This part drives the rubber track of a 45° slope mower. Each machine has two, so 800 a year.

Use the track's mid-plane and the shaft's axis as datums. The track has a 60 mm pitch, and its cords lie 10 mm outside its inner face. Each link has a pocket 36 mm long, 18 mm wide and 15.5 mm deep. Guide horns leave a 32.5 mm gap at the inner face. The shaft is 25 mm, with an 8 × 7 × 45 mm key that stands 3 mm proud. Its shoulder is 40 mm inboard of the mid-plane, and the nut's 30 mm washer must sit 8 mm outboard. The shaft turns at 100 rpm, and the machine should do about 4 km/h. Peak torque is 138 N m, either way, in mud and grit.

Speed settles the teeth: 4 km/h at 100 rpm is 667 mm a turn, so eleven pitches of 60 mm. Their cord circle has a radius of 105 mm, which puts the rim at 95 mm, under the track's inner face.

I cast it in ductile iron. Teeth, rim, spokes and a long boss come in one piece, with only the boss to machine. The mould parts at the mid-plane, and teeth and windows have 3° of draft.

The teeth are 14 mm wide and 14.5 mm high, which leaves 2 mm a side and 1 mm at the tip of the pocket. One tooth alone takes 138 / 0.105 = 1,314 N, about 11 MPa at its root. The rim is 26 mm wide, 3 mm clear of the horns. Four open windows save weight and let mud out.

The boss is 48 mm long, from shoulder to washer, and covers the whole key. The key bears 82 MPa at the peak.

CAD program (CadQuery, mm):

```python
"""Sprocket."""

import math
import cadquery as cq

SPROCKET_R = 95
TEETH, TOOTH_R, TOOTH_W, TOOTH_PHASE = 11, 109.5, 14, 79
RIM_W, RIM_R, SPOKE_T, SPOKE_W, WINDOW_R, BOSS_R, BOSS_IN, BOSS_OUT = 26, 83, 12, 33, 68, 22, 40, 8
SHAFT_D = 25
KEY = (8, 7, 45)
KEY_TOP = 15.8


def turned(profile):
    """A sketch of (radius, height) revolved about the Z axis."""
    return cq.Workplane("XZ").placeSketch(profile).revolve(360, (0, 0, 0), (0, 1, 0))


def sprocket_casting(stock=0):
    """The sprocket before it is bored, with machining stock on both ends of its boss."""
    rim, web, draft = RIM_W / 2, SPOKE_T / 2, 0.5

    # the half above the parting line
    half = (
        cq.Sketch()
        .polygon([(0, 0), (SPROCKET_R, 0), (SPROCKET_R - draft, rim), (RIM_R + draft, rim), (RIM_R, web), (0, web), (0, 0)])
        .vertices(">Y")
        .fillet(2)
        .reset()
        .vertices(cq.selectors.NearestToPointSelector((RIM_R, web, 0)))
        .fillet(4)
    )
    wheel = turned(half)

    windows = (
        cq.Sketch()
        .circle(WINDOW_R)
        .rect(3 * WINDOW_R, SPOKE_W, mode="s")
        .rect(SPOKE_W, 3 * WINDOW_R, mode="s")
        .vertices()
        .fillet(7)
    )
    wheel = wheel.cut(cq.Workplane("XY").placeSketch(windows).extrude(web, taper=-3))

    tooth_outline = (
        cq.Sketch()
        .polygon([(SPROCKET_R - 5, -13), (TOOTH_R, -6.5), (TOOTH_R, 6.5), (SPROCKET_R - 5, 13), (SPROCKET_R - 5, -13)])
        .vertices(">X")
        .fillet(3)
    )
    tooth = cq.Workplane("XY").placeSketch(tooth_outline).extrude(TOOTH_W / 2, taper=3)
    for k in range(TEETH):
        wheel = wheel.union(tooth.rotate((0, 0, 0), (0, 0, 1), TOOTH_PHASE + k * 360 / TEETH))

    def is_root(edge):
        center = edge.Center()
        return (
            center.z > 1
            and edge.BoundingBox().zmax < TOOTH_W / 2 + 0.1
            and abs(math.hypot(center.x, center.y) - SPROCKET_R) < 1.5
        )

    wheel = wheel.edges().filter(is_root).fillet(2.2)
    wheel = wheel.mirror("XY", union=True)

    boss = (
        cq.Sketch()
        .polygon([
            (0, -BOSS_IN - stock), (BOSS_R - 1, -BOSS_IN - stock), (BOSS_R, -web), (BOSS_R + 4, -web), (BOSS_R, web),
            (BOSS_R - 2 - stock, BOSS_OUT + stock), (0, BOSS_OUT + stock), (0, -BOSS_IN - stock),
        ])
        .vertices(cq.selectors.NearestToPointSelector((BOSS_R, -web, 0)))
        .fillet(4)
    )
    return wheel.union(turned(boss))


wheel = (
    sprocket_casting()
    .faces(">Z")
    .workplane(origin=(0, 0, 0))
    .hole(SHAFT_D)
    .edges("%CIRCLE")
    .filter(lambda e: abs(e.radius() - SHAFT_D / 2) < 1e-3)
    .chamfer(0.5)
)
keyway = cq.Workplane("XY").box(KEY_TOP, KEY[0], 2 * BOSS_IN, centered=(False, True, True))

result = wheel.cut(keyway)
```
